- One sheet of a servo rotor's core. Two packs, each 29 mm high, hold 57 of these and a closing sheet: 114 a motor, 1,368,000 a year.
- Datum: shaft axis.
- Shaft: 50 mm across, with one keyway 8 mm wide and 3 mm deep that runs through both packs.
- Magnets: ten to a pack, flat underneath, 24 mm wide, bonded with their flats 45.5 mm from the axis.
- The magnets of one pack must stand 3° round from those of the other, against cogging.
- The sheets must hold together as a pack before they reach the shaft.
- Torque: 65 N m peak over both packs; up to 3,000 rpm.
- Low inertia is welcome.

At over a million sheets a year, everything the rotor needs should come from one progressive die. The sheet is 0.5 mm M400-50A, which carries the magnets' flux.

The 3° offset needs no second sheet. The magnet seats stand 1.5° to one side of the keyway tab; turning one pack over puts its seats 1.5° to the other side.

Ten flats, 24.2 mm wide, are cut into a 97 mm disc. Ridges about 1.5 mm high remain between them and place the magnets. The bore is 49.95 mm, for a shrink fit without play, and a 7.92 mm tab takes the torque: 65 N m at 25 mm radius is 2.6 kN, about 20 MPa over 58 mm of tab.

Ten 10 mm holes save mass. They lie behind the pole centres, where least flux runs round the core. Five dimples, 3 × 1 mm and 0.4 mm high, lock each sheet into the next.

CAD program (FreeCAD, mm):

```python
"""Rotor lamination."""

import math
import FreeCAD as App
import Part
from FreeCAD import Vector

TIGHT = 0.05  # interference of steel on a ground seat, on the diameter
SHEET = 0.5
DIMPLE_L, DIMPLE_W, DIMPLE_H = 3, 1, 0.4  # sheared along both flanks, by which they lock the sheets into packs in the die
POLES, ROTOR_BORE, ROTOR_CORE_R = 10, 50, 48.5
MAGNET_X = 45.5
MAGNET_W = 24
SKEW = 3
ROTOR_HOLE, ROTOR_HOLE_PCD = 10, 70
TAB_W, TAB_H = 8, 3
ROTOR_DIMPLE_PCD = 82


def polar(radius, angle):
    return radius * math.cos(math.radians(angle)), radius * math.sin(math.radians(angle))


def ring_of(radius, count, first=0):
    return [polar(radius, first + 360 * k / count) for k in range(count)]


def from_rear(points, z):
    """Places at height z, not turned."""
    return [Vector(x, y, z) for x, y in points]


ROTOR_DIMPLES = ring_of(ROTOR_DIMPLE_PCD / 2, POLES // 2, 90 + 180 / POLES)


def rotor_outline():
    """Its magnet seats stand half the skew beside its tab: the rear pack is the same pack turned over."""
    core = Part.makeCylinder(ROTOR_CORE_R, SHEET)
    core = core.cut(Part.makeCylinder((ROTOR_BORE - TIGHT) / 2, SHEET))
    # the seams of the cylinders fall in a magnet seat and in the tab
    core.rotate(Vector(0, 0, 0), Vector(0, 0, 1), 90)

    width = MAGNET_W + 0.2
    seat = Part.makeBox(ROTOR_CORE_R - MAGNET_X + 1, width, SHEET, Vector(MAGNET_X, -width / 2, 0))
    seats = [seat.rotated(Vector(0, 0, 0), Vector(0, 0, 1), 90 + SKEW / 2 + 360 * k / POLES) for k in range(POLES)]
    core = core.cut(seats)

    width = TAB_W - 0.08
    tab = Part.makeBox(width, TAB_H + 1, SHEET, Vector(-width / 2, ROTOR_BORE / 2 - TAB_H + 0.3, 0))
    core = core.fuse(tab).removeSplitter()

    holes = [Part.makeCylinder(ROTOR_HOLE / 2, SHEET, Vector(x, y, 0))
             for x, y in ring_of(ROTOR_HOLE_PCD / 2, POLES, 90)]
    return core.cut(holes)


outline = rotor_outline()
dimples = ROTOR_DIMPLES

profile = Part.makePolygon([
    Vector(-DIMPLE_L / 2, -DIMPLE_W / 2, 0),
    Vector(DIMPLE_L / 2, -DIMPLE_W / 2, 0),
    Vector(DIMPLE_L / 2 - DIMPLE_H, -DIMPLE_W / 2, DIMPLE_H),
    Vector(-DIMPLE_L / 2 + DIMPLE_H, -DIMPLE_W / 2, DIMPLE_H),
    Vector(-DIMPLE_L / 2, -DIMPLE_W / 2, 0),
])
dimple = Part.Face(profile).extrude(Vector(0, DIMPLE_W, 0))

lamination = outline.fuse([dimple.translated(p) for p in from_rear(dimples, SHEET)])
lamination = lamination.cut([dimple.translated(p) for p in from_rear(dimples, 0)])

result = lamination.removeSplitter()
Part.show(result)
```
